This part is the front half of the wall round a quadcopter's body. It closes the space between floor and lid, 25 mm apart, and holds the forward camera. Datum: body centre on the floor, y to the tail, mm.

- Floor and lid edges: x ±35, ±41 for |y| 75 to 113, front end at y −145. A similar wall closes the rear half from y = 0.
- Pillars, hexagons 5.5 across flats, clamp the lid at (±34.5, −111) and (±29.5, 0).
- Camera: 38 × 16 board, 1 thick, centre at z 12.5, two holes 32 apart for 2.2 tapping screws from behind. Its lens stands 6.4 in front of the board and must not be knocked.
- Motor wires in a sleeve 8.6 × 4.2 enter on both sides at y −98, on the floor.
- A USB plug, 11 × 8, enters at y −94.5, z 20, from the −x side.
- The boards inside need air.
- 200 a year.

Openings face the front, both sides and both front corners, and only 200 are needed, so a mould with several slides is hard to justify. I print the shell in PA12 powder with 2 mm walls.

It needs no screws of its own. Eyes with 6.8 mm bores slip over the pillars and hold the wall sideways. The pillars stop the lid at 25 mm, so it does not clamp the 25 mm high wall but only keeps it from lifting. A print that comes out slightly low has a little play; one that comes out high is rubbed down until the lid seats on the pillars. At y = 0 each half of the body has half an eye, with a 0.3 mm seam between them.

The camera sits on two bosses 4 mm long, with 1.7 mm pilot holes. A bezel 2 mm proud surrounds the 25 × 12 mm window, so the lens ends 1.6 mm behind the outer face. The bezel also closes the pilot holes at the front.

The wire notches are 11 × 5.6 mm and open at the foot, so the shell can be lowered over wires already laid. The USB notch, 12 mm wide and 11 deep, opens at the top. Two slots in each front corner let air through.

CAD program (build123d, mm):

```python
"""Nose shell."""

from build123d import *

ROTORS = {  # side, end, hand (1: anticlockwise from above), angle of the first blade
    "front left": (1, -1, -1, 76),
    "front right": (-1, -1, 1, 70),
    "rear right": (-1, 1, -1, 87),
    "rear left": (1, 1, 1, 63),
}
CORNERS = [(side, end) for side, end, _, _ in ROTORS.values()]
WALL_H = 25
LEAD_IN = 0.3
BODY_END, WAIST, BULGE = 145, 35, 41  # half sizes
BULGE_RAMPS = (63, 75, 113, 123)
BODY_CORNER, RAMP_R = 11, 6
ROOT_PILLAR = (34.5, 111)
MID_PILLAR = (29.5, 0)
WALL_INSET, WALL, SEAM = 0.8, 2, 0.3
EYE_D, EYE_BORE = 10, 6.8
RIB_W, RIBS = 2, [(WAIST, 54.5), (WAIST, 60.5), (BULGE, 81)]
BEZEL_W, BEZEL_H, BEZEL_R, BEZEL_OUT, BEZEL_RIM, BEZEL_SINK = 38, 21, 4, 2, 2, 1
WINDOW_W, WINDOW_H, WINDOW_R, WINDOW_LIP = 25, 12, 4.5, 1.2
VENT_L, VENT_H, VENT_Z = 9, 1.6, (11, 17)
LEAD_Y, LEAD_NOTCH = 98, (11, 5.6)  # where the motor leads enter; the notch's width and height
USB_NOTCH = (12, 11)
STACK_Y = -97
FC_USB_Y = 2.5
EYE_SCREWS = 32
EYE_BOSS = 5.5
EYE_BOSS_L = 4
EYE_PILOT = 1.7
UP = (Align.CENTER, Align.CENTER, Align.MIN)


def quad(x, y):
    """A point and its mirror images in both centre planes."""
    return list(dict.fromkeys((side * x, end * y) for side, end in CORNERS))


PILLARS = quad(*ROOT_PILLAR) + quad(*MID_PILLAR)
WALL_OUT = BODY_END - WALL_INSET
WALL_IN = WALL_OUT - WALL


def body_outline(inset=0):
    """The outline that base plate, shells and lid share."""
    a, b, c, d = BULGE_RAMPS
    quarter = [(WAIST, a), (BULGE, b), (BULGE, c), (WAIST, d), (WAIST, BODY_END)]
    half = [(x, -y) for x, y in reversed(quarter)] + quarter
    with BuildSketch() as outline:
        Polygon(*half, *[(-x, -y) for x, y in half], align=None)
        fillet([v for v in outline.vertices() if abs(v.Y) < BODY_END - 1], RAMP_R)
        fillet([v for v in outline.vertices() if abs(v.Y) > BODY_END - 1], BODY_CORNER)
        if inset:
            offset(amount=-inset)
    return outline.sketch


def lead_ins(part, z, holes, d):
    """The edges of these holes at height z, where the pillars enter."""
    return [edge for edge in part.edges().filter_by(GeomType.CIRCLE)
            if abs(edge.radius - d / 2) < 0.01 and any((edge.arc_center - Vector(x, y, z)).length < 0.01 for x, y in holes)]


def end_face(end, y):
    """A plane across the body at the nose (-1) or the tail (1), facing out; its y is the height above the floor."""
    return Plane((0, end * y, 0), x_dir=(-end, 0, 0), z_dir=(0, end, 0))


def shell(end):
    """One half of the body's wall, with eyes for the pillars, ribs and notches for the motor leads."""
    with BuildPart() as wall:
        extrude(body_outline(WALL_INSET), amount=WALL_H)
        extrude(body_outline(WALL_INSET + WALL), amount=WALL_H, mode=Mode.SUBTRACT)
        with BuildSketch():
            with Locations(*PILLARS):
                Circle(EYE_D / 2)
            add(body_outline(WALL_INSET + WALL / 2), mode=Mode.INTERSECT)
            with Locations(*[point for x, y in RIBS for point in quad(x - WALL_INSET, y)]):
                Rectangle(2 * WALL_INSET, RIB_W)
        extrude(amount=WALL_H)
        with Locations(*PILLARS):
            Cylinder(EYE_BORE / 2, WALL_H, align=UP, mode=Mode.SUBTRACT)
        chamfer(lead_ins(wall, 0, PILLARS, EYE_BORE), LEAD_IN)
        split(bisect_by=end_face(end, SEAM / 2))
        with BuildSketch(Plane.YZ):
            with Locations((end * LEAD_Y, 0)):
                RectangleRounded(LEAD_NOTCH[0], 2 * LEAD_NOTCH[1], 2.5)
        extrude(amount=BULGE, both=True, mode=Mode.SUBTRACT)
    return wall.part


middle = (0, WALL_H / 2)
with BuildPart() as nose:
    add(shell(-1))
    for side in (1, -1):  # vents in the corners
        with BuildSketch(Plane((side * (WAIST - BODY_CORNER), BODY_CORNER - BODY_END, 0), x_dir=(1, side, 0), z_dir=(side, -1, 0))):
            with Locations(*[(0, z) for z in VENT_Z]):
                SlotOverall(VENT_L, VENT_H)
        extrude(amount=BODY_CORNER, mode=Mode.SUBTRACT)
    with BuildSketch(end_face(-1, WALL_OUT)):
        with Locations(middle):
            RectangleRounded(BEZEL_W, BEZEL_H, BEZEL_R)
    extrude(amount=BEZEL_OUT, taper=20)
    with BuildSketch(end_face(-1, WALL_OUT + BEZEL_OUT)):  # a sunk panel that leaves a lip round the window
        with Locations(middle):
            RectangleRounded(BEZEL_W - 2 * BEZEL_RIM, BEZEL_H - 2 * BEZEL_RIM, BEZEL_R - BEZEL_RIM / 2)
            RectangleRounded(WINDOW_W + 2 * WINDOW_LIP, WINDOW_H + 2 * WINDOW_LIP, WINDOW_R + WINDOW_LIP, mode=Mode.SUBTRACT)
    extrude(amount=-BEZEL_SINK, mode=Mode.SUBTRACT)
    with BuildSketch(end_face(-1, WALL_IN)):
        with Locations(middle):
            RectangleRounded(WINDOW_W, WINDOW_H, WINDOW_R)
    extrude(amount=WALL + BEZEL_OUT, mode=Mode.SUBTRACT)
    bosses = [(side * EYE_SCREWS / 2, WALL_H / 2) for side in (1, -1)]  # for the forward camera
    with BuildSketch(end_face(-1, WALL_IN)):
        with Locations(*bosses):
            Circle(EYE_BOSS / 2)
    extrude(amount=-EYE_BOSS_L)
    with BuildSketch(end_face(-1, WALL_IN - EYE_BOSS_L)):
        with Locations(*bosses):
            Circle(EYE_PILOT / 2)
    extrude(amount=EYE_BOSS_L + WALL, mode=Mode.SUBTRACT)
    with BuildSketch(Plane.YZ):  # for the flight controller's USB micro-B plug
        with Locations((STACK_Y + FC_USB_Y, WALL_H)):
            RectangleRounded(USB_NOTCH[0], 2 * USB_NOTCH[1], 2)
    extrude(amount=-BULGE, mode=Mode.SUBTRACT)

result = nose.part
```
